Four fingers of a hand prosthesis each need a root that hinges the finger on the palm's beam, 200 roots a year. From the knuckle pin's axis, x runs to the fingertip and z to the gripping side. The pin is 3 × 18 mm, the finger's tongue 13 mm wide, and fingers stand 20 mm apart. The beam's top is at z −8 from x −21.5 to −8.6, with M3 threads at x −17.4 and 2 mm dowels at x −12.2, each at y ±4.5. A drive lever 5.6 mm wide on the same pin points 119° from x toward −z when open, and should land on the root if knocked. The finger's shoulders meet the root at x 4.2 when straight, between z −4.4 and −7, and it must stop at 96°. A return spring's leg rests at z −3.7 behind the pin. A cover screw enters one flank at x −9.2, z −5.8. Knocks reach 35 N, 78 mm out.

The knock sizes this piece. It puts 35 × 78 / 5.7 = 479 N on the straight stops, whose contact is centred 5.7 mm below the pin. Two cheeks 2.2 mm thick, touched over 2.6 mm of height, give 11.4 mm², so 42 MPa, against about 48 MPa for printed PA12. The cheeks span 18 mm, which leaves 2 mm to the next finger.

Powder printing makes the fork, stops and foot in one piece; the pin and dowel holes are reamed. The pin is pressed into the cheeks, which thicken to 3.3 mm behind the tongue.

The foot is 4.4 mm thick. Dowels aim it, and two countersunk M3 screws sit behind them because a knock lifts the rear: 35 × 86.6 / 8.8 / 2 = 172 N each. Its front slopes at the lever's open angle, so the lever lands flat. Two horns end the flexion at 96°, a ledge carries the spring's leg, and a pilot hole takes the cover screw.

The model, in OpenSCAD:

```openscad
// Finger seat.

$fn = 96;
eps = 0.01;

FINGER_RANGE = [96, 90, 90];
BASE_L = 36;
MIDDLE_L = 28;
LEVER_L = 20;
LONG_L = 43;
SHORT_L = 29;
// the straight finger's outer joints get 0.28 and 0.10 of the lever's torque; a load on the pad outweighs them with 0.53 and 0.16
ROCKER_IN = 7;
ROCKER_OUT = 16;
ROCKER_SPREAD = 14;
TAIL_L = 9.5;
TAIL_ANGLE = -138;
PIN_D = 2;
PRESS = -0.01;
SLIP = 0.02;
PLAY = 0.3;
LEAD_IN = 0.5;
TONGUE = 5.7;
EYE_R = 2.8;
STOP_X = 4.2;
NECK_Z = 2.3;

// the finger's base and middle joint
HINGE_TONGUE = 6.5;
HINGE_FORK = 9;
CHEEK_R = 3.8;
STOP_TOP = -4.4;
STOP_Z = -7.6;
HINGE_PIN = 3;

SEAT_X = [-21, -8.6];
SEAT_Z = [-8, -3.6];
// two screws clamp it and two dowels aim it
SEAT_SCREW_AT = [for (s = [-1, 1]) [-17.4, s * 4.5]];
DOWEL_AT = [for (s = [-1, 1]) [-12.2, s * 4.5]];
COIL_R = 3.7;  // the outside radius of the base joint's spring
LEG_L = 6;
HORN_SCREW = [-9.2, -5.8];
M3_CLEAR = 3.4;
M3_HEAD = 6.72;
M3_HEAD_H = 1.66;
TAPPING_PILOT = 1.7;

// Points and vectors are in x and z.
function polar(r, angle) = r * [cos(angle), sin(angle)];
function heading(v) = atan2(v.y, v.x);
function flat(v) = [v.x, v.y];

// The end of an arm about centre that a link of this length joins to target.
function knee(centre, radius, target, length, side = -1) =
    let (d = norm(target - centre))
    centre + polar(radius, heading(target - centre)
        + side * acos((pow(radius, 2) + d * d - pow(length, 2)) / (2 * radius * d)));

// The straight finger's pins. D, E: the outer joints; B: the lever's end; C, G: the rocker's ends; F: the fingertip's tail.
pin_d = [BASE_L, 0];
pin_e = pin_d + [MIDDLE_L, 0];
pin_f = pin_e + polar(TAIL_L, TAIL_ANGLE);
pin_g = knee(pin_d, ROCKER_OUT, pin_f, SHORT_L);
pin_c = pin_d + polar(ROCKER_IN, heading(pin_g - pin_d) - ROCKER_SPREAD);
pin_b = knee([0, 0], LEVER_L, pin_c, LONG_L);
LEVER_OPEN = heading(pin_b);

// The arc that rounds corner p between its neighbours a and b.
function rounded(a, p, b, r, steps = 24) =
    let (
        u = (a - p) / norm(a - p),
        v = (b - p) / norm(b - p),
        half = acos(u * v) / 2,
        centre = p + (u + v) / norm(u + v) * r / sin(half),
        start = heading(p + u * r / tan(half) - centre),
        sweep = -sign(cross(u, v)) * (180 - 2 * half)
    )
    [for (i = [0 : steps]) centre + polar(r, start + sweep * i / steps)];

// A face from corners [u, v] and rounded corners [u, v, r].
module outline(corners) {
    n = len(corners);
    polygon([
        for (i = [0 : n - 1])
            each len(corners[i]) == 3
                ? rounded(flat(corners[(i + n - 1) % n]), flat(corners[i]),
                          flat(corners[(i + 1) % n]), corners[i][2])
                : [corners[i]]
    ]);
}

// Extrudes an outline in x and z from y0 to y1.
module side(y0, y1) {
    translate([0, max(y0, y1), 0])
        rotate([90, 0, 0])
            linear_extrude(abs(y1 - y0))
                children();
}

// The outer half of a joint: two cheeks, with square corners that stop the next segment when it is straight.
module cheeks(tail) {
    r = CHEEK_R;
    difference() {
        for (s = [-1, 1])
            side(s * (HINGE_TONGUE + PLAY), s * HINGE_FORK)
                outline(concat(tail, [
                    [r, r, r - 0.1],
                    [r, STOP_TOP + 1],
                    [STOP_X, STOP_TOP],
                    [STOP_X, STOP_Z],
                    [-1, STOP_Z]
                ]));
        fork_mouth(r, HINGE_TONGUE + PLAY, STOP_TOP + 1, r);
    }
}

// Chamfers a fork's two inner edges at x, to lead the tongue and its spring in.
module fork_mouth(x, half, z0, z1) {
    for (s = [-1, 1])
        translate([0, 0, z0])
            linear_extrude(z1 - z0)
                polygon([
                    [x - LEAD_IN - eps, s * (half - eps)],
                    [x + eps, s * (half - eps)],
                    [x + eps, s * (half + LEAD_IN + eps)]
                ]);
}

// For an ISO 10642 M3 screw.
module countersink(depth, above = 1) {
    rotate_extrude()
        polygon([
            [0, -depth - eps],
            [M3_CLEAR / 2, -depth - eps],
            [M3_CLEAR / 2, -M3_HEAD_H],
            [M3_HEAD / 2, 0],
            [M3_HEAD / 2, above],
            [0, above]
        ]);
}

rear = SEAT_X[0];
front = SEAT_X[1];
low = SEAT_Z[0];
high = SEAT_Z[1];
leg = -COIL_R;

back = [[front, low], [rear, low], [rear, high + 1], [-10, CHEEK_R, 5]];
edge = polar(EYE_R + 0.1, LEVER_OPEN - 90);
stop = [for (z = [low, high]) [(z - edge.y) / tan(LEVER_OPEN) + edge.x, z]];
neck = polar(NECK_Z, FINGER_RANGE[0] + 90);
foot = polar(2, FINGER_RANGE[0]) + neck;
crest = polar(6.2, FINGER_RANGE[0]) + neck;

difference() {
    union() {
        cheeks(back);

        // the lever lands on its front when the finger is knocked back
        side(-HINGE_FORK, HINGE_FORK)
            outline([[rear, low], stop[0], stop[1], [rear, high]]);

        for (s = [-1, 1]) {
            // carries the spring's leg
            side(s * 4, s * HINGE_FORK)
                outline([[front, low], [-3.4, -5.8], [-3.4, leg], [front, leg]]);

            // the cheeks are thicker behind the tongue
            side(s * TONGUE, s * HINGE_FORK)
                outline(concat(back, [[-LEG_L - 0.6, CHEEK_R], [-LEG_L - 0.6, high]]));

            // ends the flexion
            side(s * (HINGE_TONGUE + PLAY), s * HINGE_FORK)
                outline([foot, crest, [crest.x - 1.8, crest.y, 1], [-8, foot.y]]);
        }
    }

    // chamfer of the rear edge, between the cheeks
    side(-TONGUE, TONGUE)
        polygon([
            [rear - eps, high - 0.8 - 0.4 * eps],
            [rear + 2 + eps / 0.4, high + eps],
            [rear - eps, high + eps]
        ]);

    for (spot = SEAT_SCREW_AT)
        translate([spot.x, spot.y, high])
            countersink(high - low, 9);

    for (spot = DOWEL_AT)
        translate([spot.x, spot.y, low - eps])
            cylinder(d = PIN_D + SLIP, h = high - low + 2 * eps);

    translate([HORN_SCREW.x, -HINGE_FORK - eps, HORN_SCREW.y])
        rotate([-90, 0, 0])
            cylinder(d = TAPPING_PILOT, h = 6 + eps);

    rotate([90, 0, 0])
        cylinder(d = HINGE_PIN + PRESS, h = 2 * HINGE_FORK + 2, center = true);
}
```
